- Pivot for a plastic puck that takes up the slack run of a roller chain. Needed: 2,000 a year.
- The puck is 16 mm long with a 15.2 mm bore. It must turn freely and not come off.
- One end stands on a 5 mm steel plate with an 8 mm wide slot. An M6 screw runs through the pivot into a nut behind the slot; once it is tight, the pivot must stay where it was set.
- Measured from the plate, the chain's link plates begin 16.6 mm out on the far side of the puck, and come within 12.7 mm of the pivot's axis.
- Allow 50 N sideways from the slack chain.
- Oil and dust.

The screw has to clamp hard while the puck stays loose, so the pivot carries the clamping force past the puck, steel on steel. Its shoulder is 16.4 mm long, which leaves the 16 mm puck 0.4 mm of end play however tight the screw is. The 15 mm diameter gives 0.2 mm of play in the bore, and its chamfered end still bears on 3 mm of plate on each side of the 8 mm slot.

A 20 mm head, 2 mm thick, keeps the puck on. It lies beside the chain's link plates, and its 10 mm radius stays 2.7 mm inside them. The through hole is 6.6 mm for the M6 screw.

All of this is round about one axis, so it is turned and drilled from bar in free-cutting steel and parted off. Zinc plating keeps rust from roughening the surface that the puck runs on.

The model, in CadQuery:

```python
"""Tensioner spindle. The screw clamps it to the plate, steel on steel."""

import cadquery as cq

PUCK_L = 16
PUCK_PLAY = 0.2
SPINDLE_D = 15
SPINDLE_HEAD = (20, 2)
SPINDLE_L = PUCK_L + 2 * PUCK_PLAY
CLEARANCE = {3: 3.4, 4: 4.5, 5: 5.5, 6: 6.6, 8: 9}


head_d, head_h = SPINDLE_HEAD
spindle = (
    cq.Workplane("XY")
    .circle(SPINDLE_D / 2)
    .extrude(SPINDLE_L)
    .faces("<Z")
    .edges()
    .chamfer(0.5)
    .faces(">Z")
    .workplane()
    .circle(head_d / 2)
    .extrude(head_h)
    .faces(">Z")
    .edges()
    .chamfer(0.5)
    .faces(">Z")
    .workplane()
    .hole(CLEARANCE[6])
)

result = spindle
```
